Between two turning brake discs, 0.8 mm apart when the brake is open and each gripped from 71 to 78 mm radius, lies one that must not turn. It is held to a stationary ring by six M5 screws on a 185 mm circle; the ring offers a flat seat about 16 mm wide at each screw, is relieved by 0.8 mm between them, and is surrounded by a 200 mm bore. When the brake closes, the gripped part moves 0.2 mm along the axis and then has to return by itself, while the discs on both sides load it with up to 370 N m in either direction. Any rotary play would show in the workpiece. The place is dry; 150 a year.

Sliding keys would let the disc move along the axis, but they need clearance, and clearance is play. Here the disc's own rim is the spring.

Six curved windows separate an inner friction band, 68 to 80 mm radius, from a rim 13 mm wide. Six bridges 16 mm wide join them, each midway between two screws. The rim between screw and bridge is then a strap that lies over the ring's relief: it bends for the 0.2 mm and pulls straight against torque.

At 0.6 mm thickness, 370 N m is 667 N per screw at 92.5 mm radius. If one strap takes it all in tension, the stress is 667 / (13 x 0.6) = 86 MPa. Window corners are rounded by 2.5 mm, because the straps bend at every clamping. The disc is laser-cut from hardened spring strip, which stays flat, and phosphated for dry friction.

The model, in build123d:

```python
"""Fixed disc. Lies between the two brake discs of the tilt axis. Its rim is a ring of straps, screwed down between six bridges: it strokes, and has no play."""

import math
from typing import NamedTuple
from build123d import *

DOWN = (0, 0, -1)
PIPE_D = 9.728
PITCH = {3: 0.5, 4: 0.7, 5: 0.8, 6: 1, 8: 1.25, 10: 1.5, 12: 1.75, 16: 2, PIPE_D: 0.907}
TAP_DRILL = {3: 2.5, 4: 3.3, 5: 4.2, 6: 5, 8: 6.8, 10: 8.5, 12: 10.2, 16: 14, PIPE_D: 8.8}
CLEARANCE = {3: 3.4, 4: 4.5, 5: 5.5, 6: 6.6, 8: 9, 10: 11, 12: 13.5, 16: 17.5}
DRILL_POINT = 140


class Holes(NamedTuple):
    """Like holes: their mouths, the way out of the metal, and their sizes."""
    mouths: list
    way: tuple
    d: float
    depth: float
    through: bool = False
    thread: int = 0
    thread_depth: float = 0
    sink_d: float = 0
    sink: float = 0
    cone: bool = False
    ream: bool = False
    flat: bool = False
    point: float = DRILL_POINT


def tapped(mouths, way, size, deep, through=False):
    return Holes(mouths, way, TAP_DRILL[size], deep if through else deep + 2 * PITCH[size], through, size, deep)


def every(step, first=0):
    return [first + step * k for k in range(round(360 / step))]


def polar(r, angle):
    return r * math.cos(math.radians(angle)), r * math.sin(math.radians(angle))


def bolt_circle(r, z, angles):
    return [(*polar(r, a), z) for a in angles]


PISTON_FACE = 4
DISC_T = 0.6
DISC_GAP = 0.1
DISC_Z = PISTON_FACE + DISC_GAP
FIXED_BOLT_R, FIXED_BOLTS = 92.5, every(60, 30)  # the screws that hold this disc's rim to the stationary ring


class Motor(NamedTuple):
    """Frameless torque motor: the stator with its flange and its water grooves, the rotor with its tapped end."""
    r: float
    z0: float
    z1: float
    flange_r: float
    bolt_r: float
    bolt: int
    gap_r: float
    rotor_bore: float
    rotor_z0: float
    rotor_z1: float
    rotor_bolts: list
    water_z: float  # where the first groove begins
    pitch: float  # from groove to groove
    bank: int  # grooves in each of the two banks
    ports: tuple  # degrees at which the water enters the first bank and leaves the second
    port_z: tuple
    relief_w: float  # width of the seat's relief at each port


def port_angle(r, offset):
    return math.degrees(math.acos(offset / r))


TILT_STATOR_R, TILT_PORT_DROP = 105, 10
TILT_MOTOR = Motor(TILT_STATOR_R, 20, 140, 128.5, 121.5, 6, 78.2, 60, 32, 132, bolt_circle(67, 32, every(45, 22.5)), 43, 7.5, 6,
                   (-port_angle(TILT_STATOR_R, TILT_PORT_DROP),) * 2, (74, 101), 11)
TILT_RING_BACK = TILT_MOTOR.z0 - 2
FIXED_DISC_Z = DISC_Z + DISC_T + DISC_GAP
FIXED_DISC_BORE, FIXED_BAND_R, STRAP_W, BRIDGE_W = 68, 80, 13, 16
LAND_Z = FIXED_DISC_Z + DISC_T
FIXED_DISC_HOLES = tapped(bolt_circle(FIXED_BOLT_R, LAND_Z, FIXED_BOLTS), DOWN, 5, TILT_RING_BACK - LAND_Z, through=True)


def annulus(r0, r1, holes=(), d=0):
    with BuildSketch() as outline:
        Circle(r1)
        Circle(r0, mode=Mode.SUBTRACT)
        if holes:
            with Locations(*[p[:2] for p in holes]):
                Circle(d / 2, mode=Mode.SUBTRACT)
    return outline.sketch


with BuildPart() as disc:
    with BuildSketch() as windows:
        add(annulus(FIXED_BAND_R, FIXED_BOLT_R - STRAP_W / 2))
        with PolarLocations(FIXED_BAND_R, len(FIXED_BOLTS)):
            Rectangle(2 * STRAP_W, BRIDGE_W, mode=Mode.SUBTRACT)
        fillet(windows.vertices(), 2.5)
    extrude(annulus(FIXED_DISC_BORE, FIXED_BOLT_R + STRAP_W / 2, FIXED_DISC_HOLES.mouths, CLEARANCE[5]) - windows.sketch, amount=DISC_T)

result = disc.part
```
